- Draws dusty air through the filter of a toy floor sweeper, about 1.2 l/s.
- Datum: the front face of an upright motor, z up.
- Motor: nose 6.15 mm across, up to z = 1.7. Shaft 2.0 mm, with a straight knurl 2.18 mm over its crests, ending at z = 8. It turns anticlockwise seen from above at 12,000 rpm, with 0.53 N mm.
- Scroll housing: floor at z = 1.2, wall no nearer than 21.1 mm to the axis.
- Cover: flat underside at z = 7.2, with a 24 mm inlet. In the inlet's middle is a hollow 5.8 mm across that reaches up to z = 9.4.
- Air is filtered first, so only fine dust arrives.
- Must need no balancing and run safely next to children.
- Quantity: 200,000 a year.

Only 6 mm of height is free between the scroll's floor and the cover, so a flat radial wheel suits it, and throws the air straight into the scroll.

The wheel is 40 mm across, which leaves 1.1 mm to the scroll at its tightest. The tips run at 25 m/s. PP is light and tough: the rim stress, density times speed squared, is only about 0.6 MPa.

Nine backward-curved blades, 1.2 mm thick, stand on a 1 mm disc. They begin just inside the 24 mm inlet. Such blades load a small motor less when the flow rises. They are open on top, so the mould needs no slides, and the cover closes them with a 0.6 mm gap.

The blind bore is 1.98 mm and 5.9 mm deep. The shaft bottoms in it and sets every gap: 0.4 mm over the nose and 0.6 mm under the cover. To get that grip the 4 mm hub rises above the blades into the cover's hollow.

The model, in FreeCAD:

```python
"""Impeller. Backward-curved blades; it turns anticlockwise seen from above.

Origin on the axis at the disc's underside, 2.1 mm above the motor's front face.
The constants that end in _Z are heights over the ground under the robot.
"""

import FreeCAD as App
import Part
from FreeCAD import Vector
from math import cos, radians, sin, tan

WALL, THIN, RIB = 1.5, 1.2, 1.0
DRAFT = 1.0
HUB_D = 4.4
PRESS_D = 1.98  # grips on the shaft's straight knurl, 2.18 over its crests
LEAD_IN = 0.3
BELLY_Z = 5
FLOOR_Z = BELLY_Z + WALL
TOWER_Z = 42
IMPELLER_D = 40
TIP_GAP = 0.6
BLADES = 9
BLADE_PATH = [(0.55, 0), (0.76, 15), (0.96, 25)]  # share of the radius, degrees of sweep
MOTOR_L = 25
MOTOR_SHAFT_L = 8
NOSE_L = 1.7
TAIL_L = 2.3
TAIL_SEAT = 0.5  # the fan motor's rear boss is sunk into the floor
FAN_MOTOR_Z = FLOOR_Z - TAIL_SEAT + TAIL_L + MOTOR_L
IMPELLER_Z = FAN_MOTOR_Z + NOSE_L + 0.4
IMPELLER_H, IMPELLER_BORE = TOWER_Z - WALL - TIP_GAP - IMPELLER_Z, FAN_MOTOR_Z + MOTOR_SHAFT_L - IMPELLER_Z
BORE_FLOOR = 0.8  # of the blind bores in which shafts bottom
UP = Vector(0, 0, 1)


def slot_arc(path, width, z):
    """A round-ended slot at height z along the clockwise arc through three points."""
    start, middle, end = [Vector(p.x, p.y, z) for p in path]
    centre = Part.Circle(start, middle, end).Center
    half = width / 2
    outer = [p + (p - centre).normalize() * half for p in (start, middle, end)]
    inner = [p - (p - centre).normalize() * half for p in (start, middle, end)]
    start_tip = start - (start - centre).cross(UP).normalize() * half
    end_tip = end + (end - centre).cross(UP).normalize() * half
    arcs = [
        Part.Arc(outer[0], outer[1], outer[2]),
        Part.Arc(outer[2], end_tip, inner[2]),
        Part.Arc(inner[2], inner[1], inner[0]),
        Part.Arc(inner[0], start_tip, outer[0]),
    ]
    return Part.Wire([arc.toShape() for arc in arcs])


r = IMPELLER_D / 2
disc = Part.makeCylinder(r, RIB)

hub_h = IMPELLER_BORE + BORE_FLOOR - RIB
hub_r = (HUB_D - 0.4) / 2
hub = Part.makeCone(hub_r + hub_h * tan(radians(DRAFT)), hub_r, hub_h, Vector(0, 0, RIB))

path = [Vector(f * r * cos(radians(a)), -f * r * sin(radians(a)), 0) for f, a in BLADE_PATH]
top_width = THIN - 2 * (IMPELLER_H - RIB) * tan(radians(1.5))
one = Part.makeLoft([slot_arc(path, THIN, RIB), slot_arc(path, top_width, IMPELLER_H)], True, True)
blades = [one.rotated(Vector(0, 0, 0), UP, i * 360 / BLADES) for i in range(BLADES)]

impeller = disc.multiFuse([hub] + blades).removeSplitter()

# the motor's shaft bottoms in it
bore = Part.Face(Part.makePolygon([
    Vector(0, 0, 0),
    Vector(PRESS_D / 2 + LEAD_IN, 0, 0),
    Vector(PRESS_D / 2, 0, LEAD_IN),
    Vector(PRESS_D / 2, 0, IMPELLER_BORE),
    Vector(0, 0, IMPELLER_BORE),
    Vector(0, 0, 0),
])).revolve(Vector(0, 0, 0), UP, 360)

result = impeller.cut(bore)
Part.show(result)
```
